Welding wire leaves the robot's spool case through a plastic conduit. Design the piece on the case's spout that the conduit's coupling screws into. It should also lap over the joint between case and lid, to help keep the lid from turning.

Datum: a point on the spout's end, on the joint line; u along the joint, v towards the lid, in the plane of the case's half. That half is flat from u −61 to 36 and v −40 to 0, and rounds off beyond; the lid's half leans back from it by 8°. The case is 3.4 mm plastic and has two 4.5 mm holes at (±20, −12), screwed from inside with M4 × 12 button screws, and a third at (0, −12) for the 1.2 mm wire.

The coupling has an M12 thread 14 mm long and a 30 mm collar, and stands 22 mm out. Allow for a sideways tug of 100 N on it as the arm moves. It sits outside the case, in dust and some spatter. We need 400 a year.

A flat block with three threads isn't worth a mould at 400 a year, so I mill it from acetal plate, which cuts and threads cleanly.

It is 14 mm thick, the length of the coupling's thread, so all of that thread holds. The two M4 holes are tapped 10 mm deep from the back and stay blind, which leaves the outer face closed.

The block measures 76 × 68 mm with 8 mm corners. At one end it passes the case's flat by 2 mm, where the case has rounded off by less than 0.2 mm. It reaches 34 mm to each side of the joint: half of it sits on the case, the other half stands over the lid and helps to keep it from turning. The M12 hole lies between the two screws with 12 mm of plastic on each side.

A 100 N tug at the coupling's end acts 36 mm from the case. At worst it tips the block about the case's rim, 12 mm from the screws, and pulls each of them with 100 × 36 / (2 × 12) = 150 N, which is little for the 8.5 mm of thread that an M4 × 12 screw fills beyond the case.

The model, in build123d:

```python
"""Wire outlet."""

import math
from collections import namedtuple
from build123d import *

STOCK = 3
LEAD_IN = 0.5
PITCH = {3: 0.5, 4: 0.7, 5: 0.8, 6: 1, 8: 1.25, 10: 1.5, 12: 1.75, 16: 2}
CUT = Mode.SUBTRACT
Facing = namedtuple("Facing", "side level u0 u1 v0 v1 wall", defaults=("v0",))  # open on all sides but the wall's
Pocket = namedtuple("Pocket", "side top level u0 u1 v0 v1 r", defaults=(10.5,))
Bore = namedtuple("Bore", "side top level d at fit", defaults=((0, 0), False))
Groove = namedtuple("Groove", "side top level d at", defaults=((0, 0),))  # in a bore
Holes = namedtuple("Holes", "side top spots d depth kind through pitch", defaults=("drill", True, 0))


def tapped(side, top, spots, d, depth, through=False, pitch=0):
    return Holes(side, top, spots, d, depth, "tap", through, pitch or PITCH[d])


def point(side, level, u=0, v=0):
    return Vector({"X": (level, u, v), "Y": (u, level, v), "Z": (u, v, level)}[side[-1]])


def sign(side):
    return -1 if side[0] == "-" else 1


def seat(side, level, u=0, v=0, turn=0):
    """A place on a face: z looks out of the face, x runs along u."""
    return Plane(point(side, level, u, v), point(side, 0, 1, 0), point(side, sign(side))).location * Rot(0, 0, turn)


def oblong(u0, u1, v0, v1, r=0):
    return [(u0, v0, r), (u1, v0, r), (u1, v1, r), (u0, v1, r)]


def corner_ways(corners):
    """Each corner with its radius, and the ways in and out of it."""
    spots = [Vector(c[0], c[1]) for c in corners]
    for k, c in enumerate(corners):
        yield spots[k], c[2] if len(c) > 2 else 0, (spots[k] - spots[k - 1]).normalized(), (spots[(k + 1) % len(spots)] - spots[k]).normalized()


def outline(plane, corners):
    """The sketch of a polygon (u, v) or (u, v, corner radius)."""
    turns = []
    for p, r, a, b in corner_ways(corners):
        half = math.radians(a.get_angle(b)) / 2
        middle = p + (b - a).normalized() * (r / math.cos(half) - r) if r else p
        turns.append((p - a * r * math.tan(half), middle, p + b * r * math.tan(half)))
    with BuildSketch(plane) as sketch:
        with BuildLine():
            for before, turn in zip(turns[-1:] + turns, turns):
                if (turn[0] - before[2]).length > 1e-6:
                    Line(before[2], turn[0])
                if (turn[2] - turn[0]).length > 1e-6:
                    ThreePointArc(*turn)
        make_face()
    return sketch.sketch


def slab(axis, corners, start, end, draft=0, mode=Mode.ADD):
    """An outline extruded along an axis from one level to another."""
    way = point(axis, math.copysign(1, end - start))
    face = outline(Plane(point(axis, start), point(axis, 0, 1, 0), point(axis, -1 if axis == "Y" else 1)), corners).face()
    extrude(face if face.normal_at().dot(way) > 0 else -face, abs(end - start), taper=draft, mode=mode)


def spun(axis, corners, at=(0, 0), mode=Mode.ADD):
    """A section (radius, level) revolved about an axis."""
    centre, across, along = point(axis, 0, *at), point(axis, 0, 1, 0), point(axis, 1)
    revolve(outline(Plane(centre, across, across.cross(along)), corners), Axis(centre, along), mode=mode)


def rod(axis, d, start, end, at=(0, 0), draft=0, mode=Mode.ADD):
    tip = d / 2 - abs(end - start) * math.tan(math.radians(draft))
    spun(axis, [(0, start), (d / 2, start), (tip, end), (0, end)], at, mode)


def hole_section(h):
    """Half the section of one hole, down from its mouth."""
    r = h.d / 2
    if h.kind == "sunk":
        return [(0, 0), (r, 0), (r, -h.depth), (0, -h.depth - 0.6 * r)]
    if h.through or h.kind == "flat":
        return [(0, 0), (r, 0), (r, -h.depth), (0, -h.depth)]
    if h.kind == "drill":
        return [(0, 0), (r, 0), (r, -h.depth), (0, -h.depth - r * math.tan(math.radians(20)))]
    core, deep = (r - h.pitch / 2, h.depth + 2.5 * h.pitch) if h.kind == "tap" else (r - 0.1, h.depth + 1)
    return [(0, 0), (r, 0), (r, -h.depth), (core, -h.depth), (core, -deep), (0, -deep - core * math.tan(math.radians(20)))]


def machine(cuts):
    """Cuts faces, pockets, bores and holes into the part that is being built."""
    for c in cuts:
        axis, out = c.side[-1], sign(c.side)
        if isinstance(c, Facing):
            slab(axis, oblong(c.u0, c.u1, c.v0, c.v1), c.level, c.level + out * 3 * STOCK, mode=CUT)
        elif isinstance(c, Pocket):
            slab(axis, oblong(c.u0, c.u1, c.v0, c.v1, c.r), c.level, c.top, mode=CUT)
        elif isinstance(c, Groove):
            rod(axis, c.d, c.top, c.level, c.at, mode=CUT)
        elif isinstance(c, Bore):
            mouth = [(c.d / 2, c.top - out * LEAD_IN), (c.d / 2 + LEAD_IN, c.top)] if c.fit else [(c.d / 2, c.top)]
            spun(axis, [(0, c.level), (c.d / 2, c.level), *mouth, (0, c.top)], c.at, CUT)
        else:
            hole = revolve(outline(Plane.XZ, hole_section(c)), Axis.Z, mode=Mode.PRIVATE)
            with Locations(*[seat(c.side, c.top, *spot) for spot in c.spots]):
                add(hole, mode=CUT)


RIM_SCREWS, WIRE_HOLE = [(-20, -12), (20, -12)], (0, -12)
OUTLET_BLOCK, OUTLET_THICK = oblong(-38, 38, -34, 34, 8), 14
OUTLET_CUTS = [tapped("-Z", 0, RIM_SCREWS, 4, 10), tapped("+Z", OUTLET_THICK, [WIRE_HOLE], 12, OUTLET_THICK, True)]

with BuildPart() as outlet:
    slab("Z", OUTLET_BLOCK, 0, OUTLET_THICK)
    machine(OUTLET_CUTS)

result = outlet.part
```
